This piece turns with a small robot arm's base servo and holds its shoulder. Put the datum in the middle of the base horn's upper face, z up.

Below is the horn: 19.5 mm across, four M3 threads on a 14 mm circle, and a centre screw whose 5.6 mm head stands 1.8 mm proud. The shoulder axis runs along y at z = 28. Two discs of 19.5 mm sit on it, their outer faces at y = ±26, each with four M2 threads on a 14 mm circle. Their centre screws, with heads up to 5.6 mm, go in from outside after the servo is in place.

Only the disc at +y drives: 0.2 N m at work, 1.67 N m when stalled. Four flat servo leads, each 3.3 mm wide and together 5 mm thick, must pass down near y = -16. Indoor use, 2,000 a year.

Two parallel faces 52 mm apart and a flat floor make a U. One strip of 1.5 mm 5052 aluminium, laser cut and folded, gives it without tooling, and this alloy bends at a radius of one thickness.

Outside it is 55 mm wide. The cheeks are rounded at 12.5 mm about the shoulder axis, 2.75 mm beyond the discs. Their 8 mm centre holes let the screw heads through.

The leads pass a slot of 17 x 5 mm at y = -16, with a second one opposite. The floor is 25 mm wide there, so two strips of 4 mm remain beside each slot. At stall they carry 1.67 N m as a couple 21 mm apart: 80 N each. Over the 5 mm slot that bends them with 80 x 2.5 = 200 N mm, or about 130 MPa. The sheet yields near 190 MPa.

Each cheek also has a slot of 21 x 4 mm.

CAD program (CadQuery, mm):

```python
"""Turret."""

import math

import cadquery as cq

M2_CLEAR = 2.2
M3_CLEAR = 3.2
HORN_PCD = 14
HORN_HOLES = [(HORN_PCD / 2, 0), (0, HORN_PCD / 2), (-HORN_PCD / 2, 0), (0, -HORN_PCD / 2)]
SHEET = 1.5
BEND_R = 1.5  # one thickness inside
BEND_OUT = BEND_R + SHEET
CENTRE_HOLE = 8
TURRET_W, TURRET_L, TURRET_AXIS, TURRET_R = 55, 36, 28, 12.5
TURRET_WAIST, TURRET_WAIST_Y = 25, (17, 22.5)
CHEEK_SLOT, CHEEK_SLOT_Z = (21, 4), 8.5
WEB_SLOT, WEB_SLOT_Y = (17, 5), 16


def block(width, height, bend):
    """A long block on the floor with its two lower edges rounded."""
    return (
        cq.Workplane("XY")
        .box(2 * TURRET_L, width, height, centered=(True, True, False))
        .edges("|X and <Z")
        .fillet(bend)
    )


def channel(width, height):
    """The U section of a bracket, between the outer faces of its legs."""
    inside = block(width - 2 * SHEET, height, BEND_R).translate((0, 0, SHEET))
    return block(width, height, BEND_OUT).cut(inside)


crown_x = TURRET_R * math.cos(math.radians(12))
crown_z = TURRET_AXIS + TURRET_R * math.sin(math.radians(12))

# Cheek outline with its slot, centre hole and four M2 clearance holes of a disc horn
cheek = (
    cq.Workplane("XZ")
    .moveTo(crown_x, crown_z)
    .threePointArc((0, TURRET_AXIS + TURRET_R), (-crown_x, crown_z))
    .lineTo(-TURRET_L / 2, BEND_OUT)
    .lineTo(-TURRET_L / 2, 0)
    .lineTo(TURRET_L / 2, 0)
    .lineTo(TURRET_L / 2, BEND_OUT)
    .close()
    .pushPoints([(0, CHEEK_SLOT_Z)])
    .slot2D(*CHEEK_SLOT)
    .pushPoints([(0, TURRET_AXIS)])
    .circle(CENTRE_HOLE / 2)
    .pushPoints([(x, TURRET_AXIS + z) for x, z in HORN_HOLES])
    .circle(M2_CLEAR / 2)
    .extrude(TURRET_W, both=True)
)

waist = [
    (TURRET_L / 2, -TURRET_WAIST_Y[1]),
    (TURRET_L / 2, TURRET_WAIST_Y[1]),
    (TURRET_WAIST / 2, TURRET_WAIST_Y[0]),
    (TURRET_WAIST / 2, -TURRET_WAIST_Y[0]),
]
web_cuts = (
    cq.Workplane("XY")
    .polyline(waist)
    .close()
    .polyline([(-x, -y) for x, y in waist])
    .close()
    .pushPoints([(0, -WEB_SLOT_Y), (0, WEB_SLOT_Y)])
    .slot2D(*WEB_SLOT)
    .pushPoints([(0, 0)])
    .circle(CENTRE_HOLE / 2)
    .pushPoints(HORN_HOLES)
    .circle(M3_CLEAR / 2)
    .extrude(SHEET)
)

turret = channel(TURRET_W, TURRET_AXIS + TURRET_R + 1).intersect(cheek).cut(web_cuts)

result = turret
```
